The face of a display leopard is a brass-coloured mask over a finished inner frame, with crown, cheeks, brow and muzzle. It is held by two M3 posts. The crown post's end face slopes 23° down toward the nose; the brow post's end face is upright, 20.6 mm ahead of the crown post's and 19.3 mm lower. Inside each cheek a plastic lining stands 23.5 mm from the middle and reaches 28 mm below the crown's underside. An ear passes out through each temple, between 9.5 mm behind the crown post and 3 mm ahead of it, 15 to 22 mm from the middle. Hands lift the 1 kg product by this mask, squeezing with about 15 N a side. Yearly quantity 200, indoors.

Folding suits a faceted face, and at 200 a year a pressing tool for a rounded one would hardly be used. One laser-cut blank of 0.8 mm brass takes nine folds.

The posts set the first of them. The crown already falls by 23°, so a 67° fold at the brow makes that face upright, flat against its post. Further folds shape the bridge, the nose and both lips.

At the sides the temples slope down by 42°, and the cheeks turn another 54°, so that they lean in by 6°. At the lining's lower edge the cheek is then only about 0.6 mm off it. A squeezing hand closes that gap, and the lining takes the load instead of the folds.

Each temple has a window for its ear, cut across the fold, which also makes that fold easier. The post holes are 3.8 mm, to forgive small errors in the bends.

CAD program (CadQuery, mm):

```python
"""Head shell. The crown is drawn level, with its underside on z = 0, its rear edge at x = 0 and the nose toward +x; the crown post is at x = 35.5. On the leopard the crown slopes 23° down toward the nose."""

import math
import cadquery as cq


def allowance(angle, thickness):
    return math.radians(abs(angle)) * thickness * (1 + K_FACTOR)


def row(start, pitch, count):
    return [start + k * pitch for k in range(count)]


BRASS_T = 0.8
K_FACTOR = 0.38  # all bends have an inner radius of one thickness
CROWN_SCREW = 35.5
TEMPLE_FLAP = 42
CHEEK_LOUVRES = row(25.5, 5.6, 3)
BROW_FOLD, BRIDGE_FOLD, NOSE_FOLD, CHEEK_FOLD, LIP_FOLD = 58, 74, 86.5, 30.5, 8
BROW_ANGLE, BRIDGE_ANGLE, NOSE_ANGLE, LIP_ANGLE = -67, 34, -81, -70
FOLD_Y = 13.5
CHEEK_TUCK = 6
FOLD_SLOT_W = 1.4
TIP_R = 0.6  # the points of the mask's outline are rounded, so that they don't cut
LAND = 0.8  # an outline crosses a fold squarely, this far to each side
COVER_HOLE = 3.8  # takes up the scatter of posts and bends
BROW_BEND = allowance(BROW_ANGLE, BRASS_T) / 2
BROW_SCREW_DROP = 10  # from the end of the brow's bend down to the hole for the brow post


def tips(outline):
    """The points of a clockwise outline."""
    found = []
    for before, corner, after in zip(outline[-1:] + outline[:-1], outline, outline[1:] + outline[:1]):
        one, other = (cq.Vector(*p) - cq.Vector(*corner) for p in (before, after))
        if math.degrees(one.getAngle(other)) < 100 and one.cross(other).z > 0:
            found.append(corner)
    return found


def both(points):
    """A whole outline from its half at +y."""
    return [*points, *[(x, -y) for x, y in reversed(points)]]


def folds(start, end, angle):
    """A fold and its mirror image. What lies left of a fold's line turns up by its angle."""
    (x0, y0), (x1, y1) = start, end
    return [(cq.Vector(x0, y0), cq.Vector(x1, y1), angle), (cq.Vector(x1, -y1), cq.Vector(x0, -y0), angle)]


def crease(x, half, angle):
    return [(cq.Vector(x, half), cq.Vector(x, -half), angle)]


def folded(blank, bends, thickness=BRASS_T):
    """Bends a flat blank. The panel at the origin stays flat, and a panel's own bend comes before those that it carries."""
    frames = [cq.Plane((a + b) / 2, b - a, cq.Vector(0, 0, 1)) for a, b, _ in bends]
    zones = [cq.Workplane(frame).rect((b - a).Length, allowance(angle, thickness)).extrude(thickness)
             for frame, (a, b, angle) in zip(frames, bends)]
    flat = blank
    for zone in zones:
        flat = flat.cut(zone)
    panels = flat.solids().vals()

    origin = cq.Vertex.makeVertex(0, 0, 0)
    poses = {min(range(len(panels)), key=lambda k: panels[k].distance(origin)): cq.Location()}
    bridges = []
    middle_layer = cq.Vector(0, 0, thickness / 2)
    for frame, zone, (start, end, angle) in zip(frames, zones, bends):
        half, centre = allowance(angle, thickness) / 2, 2 * thickness if angle > 0 else -thickness
        place = cq.Location(frame)
        beside = [k for k, p in enumerate(panels) if p.distance(zone.val()) < 1e-4]
        parent = next(poses[k] for k in beside if k in poses) * place
        turn = cq.Location(cq.Vector(0, -half, centre), cq.Vector(1, 0, 0), angle) * cq.Location(cq.Vector(0, -half, -centre))
        for k in beside:
            poses.setdefault(k, parent * turn * place.inverse)
        line = cq.Edge.makeLine(start + middle_layer, end + middle_layer)
        for bridge in line.intersect(blank.val()).Edges():
            middle = frame.toLocalCoords(bridge.Center()).x
            bend = (
                cq.Workplane("XZ", origin=(middle, -half, thickness / 2))
                .rect(bridge.Length(), thickness)
                .revolve(abs(angle), (0, centre - thickness / 2), (math.copysign(1, angle), centre - thickness / 2))
            )
            bridges.append(bend.val().moved(parent))
    return cq.Workplane().newObject([panels[k].moved(pose) for k, pose in poses.items()] + bridges).combine()


def head_blank():
    brow, bridge, nose, cheek, lip = BROW_FOLD, BRIDGE_FOLD, NOSE_FOLD, CHEEK_FOLD, LIP_FOLD
    outline = both([(0, 2), (2.8, 2.4), (3.2, 4.4), (15, 9.2), (16, 8.3), (19.2, 9.7), (19.2, FOLD_Y + LAND), (5.5, 18.2), (6, 22), (10.5, 25.4), (16.5, 27), (18.5, cheek - LAND),
                    (18.5, cheek + LAND), (16.5, 33), (21, 38), (19.5, 42), (26.5, 45), (26, 49), (37, 50.5), (46, 44), (47.5, 37), (43.5, cheek + LAND),
                    (43.5, cheek - LAND), (44, 19.5), (48, FOLD_Y + LAND), (48, FOLD_Y - LAND), (56, 10.4), (brow - 1.2, 8), (brow + 1.2, 8),
                    (62, 11), (70, 11), (bridge - LAND, 6.5), (76, 6.5), (76, lip + 1.2), (76.5, 16), (81, 16), (82.5, 21), (84.5, 15), (84.5, 6),
                    (nose - 1.2, 6), (nose + 1.2, 6), (93.5, 2.5)])
    points = tips(outline)
    blank = (
        cq.Workplane()
        .polyline(outline).close()
        .extrude(BRASS_T)
        .edges("|Z")
        .filter(lambda e: any(math.dist((e.Center().x, e.Center().y), p) < 1e-4 for p in points))
        .fillet(TIP_R)
    )

    middle = (
        cq.Workplane()
        .polyline(both([(8, 0.8), (17, 5.2), (19.3, 3)])).close()
        .pushPoints([(CROWN_SCREW, 0), (brow + BROW_BEND + BROW_SCREW_DROP, 0)])
        .circle(COVER_HOLE / 2)
        .pushPoints([(brow, 0)])
        .slot2D(9 + FOLD_SLOT_W, FOLD_SLOT_W, 90)
        .extrude(BRASS_T)
    )

    vents = (
        cq.Workplane()
        .polyline([(26.5, FOLD_Y - LAND), (26.5, FOLD_Y + LAND), (24.5, 24), (25.5, 28.3), (38, 28.3), (40.3, 24), (39.8, 19), (37.3, FOLD_Y + LAND), (37.3, FOLD_Y - LAND)]).close()
        .polyline([(10.7, 20.8), (12.7, 19.2), (15.5, 19.2), (17.5, 20.8), (15.5, 22.4), (12.7, 22.4)]).close()
        .polyline([(41.8, 6), (43, 8.4), (44.6, 8.4), (45.4, 6.6), (44.4, 4.8), (42.8, 4.8)]).close()
        .polyline([(62.2, 9), (64.5, 8.6), (66.4, 6.2), (66.4, 3.6), (63.8, 5)]).close()  # eyes
        .polyline([(89.3, 1), (89.3, 3.2), (91.1, 1)]).close()  # nostrils
    )
    for k, x in enumerate(CHEEK_LOUVRES):
        vents = vents.polyline([(x, 34.5), (x + 2.6, 34.5), (x + 5, 44 - k), (x + 2.4, 44 - k)]).close()
    # Slots along a fold leave short bridges, which bend easily.
    for start, end, y in [(21.6, 24.6, FOLD_Y), (39.6, 46, FOLD_Y), (21, 26, cheek), (29, 41, cheek)]:
        vents = vents.pushPoints([((start + end) / 2, y)]).slot2D(end - start, FOLD_SLOT_W)
    vents = vents.extrude(BRASS_T)

    blank = blank.cut(middle).cut(vents).cut(vents.mirror("XZ"))
    return blank, (folds((18, FOLD_Y), (50, FOLD_Y), -TEMPLE_FLAP) + folds((17.8, cheek), (44.5, cheek), TEMPLE_FLAP - 90 - CHEEK_TUCK)
                   + crease(brow, 9, BROW_ANGLE) + crease(bridge, 7.5, BRIDGE_ANGLE) + folds((75.5, lip), (85, lip), LIP_ANGLE) + crease(nose, 6.8, NOSE_ANGLE))


result = folded(*head_blank())
```
